A drone's elevator ends in a light trailing piece, bonded to the flat rear face of its wooden front part. That face is 8 mm high and 640 mm long, and lies 20 mm behind the hinge line. The elevator swings 25 degrees each way. Above it, from 22.5 mm behind the hinge line, the rudder's foot hangs 19 mm higher than the hinge line, and the two must never touch. The piece carries about 5 N of air load, spread over its length, and is handled often. It sits far behind the aircraft's balance point, so it should weigh as little as it can. We build 100 aircraft a year, with one piece each.

The wooden part carries the torque, which leaves this piece only its own air load. Foam of 150 kg/m³ is enough: 63 cm³ weighs 9.5 g, where spruce at about 450 kg/m³ would weigh 28 g.

The rudder sets the depth. The piece is 18 mm deep, so the elevator ends 38 mm behind the hinge line. At 25 degrees up, its upper corner stands 38 × sin 25 + 1.5 × cos 25 = 17.4 mm above the hinge line, 1.6 mm under the rudder's foot. An elevator of 45 mm would reach 20.4 mm and strike it.

The section tapers from 8 mm to 3 mm. A sharper edge would crumble in the hand. With four flat faces and one section all along, it is simply sawn from sheet with the saw tilted, and painted after bonding.

CAD program (CadQuery, mm):

```python
"""Elevator edge. Of foam, which keeps the tail light; paint covers its joint with the spruce"""

import cadquery as cq

TAIL_T = 8
TAIL_HALF = 320
ELEVATOR_CHORD = 38
SURFACE_FLAT, TRAILING_T = 20, 3


def elevator_wedge():
    """The tapered part of the elevator's section, about the hinge line."""
    return [(SURFACE_FLAT, -TAIL_T / 2), (ELEVATOR_CHORD, -TRAILING_T / 2), (ELEVATOR_CHORD, TRAILING_T / 2), (SURFACE_FLAT, TAIL_T / 2)]


result = cq.Workplane("YZ").polyline(elevator_wedge()).close().extrude(TAIL_HALF, both=True)
```
